Three servos work the rear swashplate from one side of the mast. Design their common bracket. Datum: mast axis crossing the upper tube's axis; x toward the servos, y aft, z up.

- Mast block: flat face at x 13, M2.5 threads at y ±8, z -13; its top is at z 11.5. Above it turns the mast, 10 mm in diameter.
- Servos: shafts along x at y -12, 12 and 36, z 16. Cases 13 wide, from z 8.5 to 37.5. Ears rest on a face at x 31.5, with screws for plastic at z 5.5 and 40.5. They go in from outside.
- The middle servo turns a 4 mm shaft that passes the mast to a lever between x -20 and -25. Support it beside the lever with a bush 5.5 outside, 4 long. A 9 mm coupler turns on this shaft from x 13.5 to 25.5.

At stall a servo pushes 25 N at its lever, some 31 N at the bush. Just one is wanted.

A face for three servos, a foot and a long arm point in different directions, and only one is needed. Printing in PA12 makes them as one piece without tooling.

The servo plate is 4 mm thick, 67 x 42 mm, with three windows of 13.5 x 29.5 mm. Bosses behind it add 3 mm of thread for the ear screws, in 1.7 mm pilot holes. A 6 mm web joins the plate to a 3 mm foot on the block.

The arm for the cross shaft runs over the block with its underside at z 12, half a millimetre clear. It is 8 mm wide and grows from 8 mm deep at the tip to 16 at its root. There 31 N x 26.5 mm gives 0.82 N m, which is under 3 MPa.

The shaft's hole is 4.8 mm, so it touches only the bush. The bush's seat is 5.6 mm and is bonded with the shaft in place, which lines it up. A 10 mm square pocket clears the coupler.

The model, in OpenSCAD:

```openscad
// Rear cradle.

$fn = 96;
eps = 0.01;

REAR_RISE = 40;
UP_Z = 310;
BOND = 0.1;  // goes onto the bush's diameter for its seat, as room for the adhesive
CLEAR_2_5 = 2.7;
CROSS_BUSH = [4, 5.5, 4];
BLOCK_W = 26;
BLOCK_TAP = [8, -13];  // y, z
STAR_R = 25;
SERVO = [29, 13, 7, 21, 7.5];  // case long, wide, above and below the ears, output from the near end
SERVO_EARS = 40;
SERVO_EAR_T = 2.5;
SERVO_HOLES = 35;
SERVO_X = 34;
SERVO_Z = 286;
SERVO_YS = [36, 12, -12];
CRADLE_T = 4;
CRADLE_RIM = 3;
CRADLE_FOOT = [3, 24, 10];
CRADLE_WEB = 6;
// the cross shaft's arm: wide, deep from the shaft, its root along x
CRADLE_ARM = 8;
CRADLE_RIB = 12;
CRADLE_ROOT = [9, 25];
CRADLE_BOSS = [5, 3];
CRADLE_PILOT = 1.7;
CROSS_D = CROSS_BUSH[0];
COUPLER_D = 9;
LEVER_T = 5;
CROSS_TO = -STAR_R;
CRADLE_TIP = CROSS_TO + LEVER_T + 0.5;

SIDES = [-1, 1];
SERVO_MID = SERVO[4] - SERVO[0] / 2;

axis = SERVO_Z + REAR_RISE - UP_Z;
face = SERVO_X - SERVO_EAR_T;
wall = BLOCK_W / 2;
mid = axis - SERVO_MID;
foot = BLOCK_TAP[1];
back = wall + CRADLE_FOOT[0];
cross_y = SERVO_YS[1];
inner = face - CRADLE_T;  // the plate's inner face

screws = [for (y = SERVO_YS, s = SIDES) [y, mid + s * SERVO_HOLES / 2]];

away = sign(axis);  // 1, as the shaft lies above the datum: the arm passes over the block
near = axis - away * CRADLE_ARM / 2;
flank = axis + away * CRADLE_ARM / 2;
far = axis + away * CRADLE_RIB;
low = min(foot - CRADLE_FOOT[2] / 2, far);
room = COUPLER_D / 2 + 0.5;

module slab(xs, ys, zs) {
    translate([min(xs), min(ys), min(zs)])
        cube([abs(xs[1] - xs[0]), abs(ys[1] - ys[0]), abs(zs[1] - zs[0])]);
}

// A round bar along x, between two x, at [y, z].
module bar(d, xs, at) {
    translate([xs[0], at[0], at[1]])
        rotate([0, 90, 0])
            cylinder(d = d, h = xs[1] - xs[0]);
}

module servo_plate() {
    translate([inner, 0, 0])
        rotate([90, 0, 90])
            linear_extrude(CRADLE_T)
                difference() {
                    translate([cross_y, mid])
                        offset(r = CRADLE_RIM)
                            square([SERVO_YS[0] - SERVO_YS[2] + SERVO[1], SERVO_EARS + 2 - 2 * CRADLE_RIM], center = true);
                    for (y = SERVO_YS)
                        translate([y, mid])
                            square([SERVO[1] + 0.5, SERVO[0] + 0.5], center = true);
                }
    for (at = screws)
        bar(CRADLE_BOSS[0], [inner - CRADLE_BOSS[1], inner + eps], at);
}

module web() {
    rotate([90, 0, 0])
        linear_extrude(CRADLE_WEB, center = true)
            polygon([
                [wall, low],
                [back + 2, low],
                [inner, axis - 8],
                [inner + eps, axis - 8],
                [inner + eps, axis + 22],
                [inner, axis + 22],
                [wall, max(foot + 8, far)]
            ]);
}

module arm() {
    slab(CRADLE_ROOT, [-CRADLE_WEB / 2, cross_y + CRADLE_ARM / 2], [near, far]);
    translate([0, cross_y, 0])
        rotate([90, 0, 0])
            linear_extrude(CRADLE_ARM, center = true)
                polygon([
                    [CRADLE_TIP, near],
                    [CRADLE_ROOT[0] + eps, near],
                    [CRADLE_ROOT[0] + eps, far],
                    [CRADLE_ROOT[0], far],
                    [CRADLE_TIP, flank]
                ]);
}

difference() {
    union() {
        servo_plate();
        slab([wall, back], [-CRADLE_FOOT[1] / 2, CRADLE_FOOT[1] / 2], [foot - CRADLE_FOOT[2] / 2, foot + CRADLE_FOOT[2] / 2]);
        web();
        arm();
    }
    // room for the coupler
    slab([wall, inner], [cross_y - room, cross_y + room], [axis - room, axis + room]);
    for (at = screws)
        bar(CRADLE_PILOT, [inner - CRADLE_BOSS[1] - 1, face + eps], at);
    bar(CROSS_D + 0.8, [CRADLE_TIP - eps, wall + eps], [cross_y, axis]);
    // the bush is bonded in, with the shaft in place
    bar(CROSS_BUSH[1] + BOND, [CRADLE_TIP - eps, CRADLE_TIP + CROSS_BUSH[2]], [cross_y, axis]);
    for (s = SIDES)
        bar(CLEAR_2_5 + 0.2, [wall - eps, back + eps], [s * BLOCK_TAP[0], foot]);
}
```
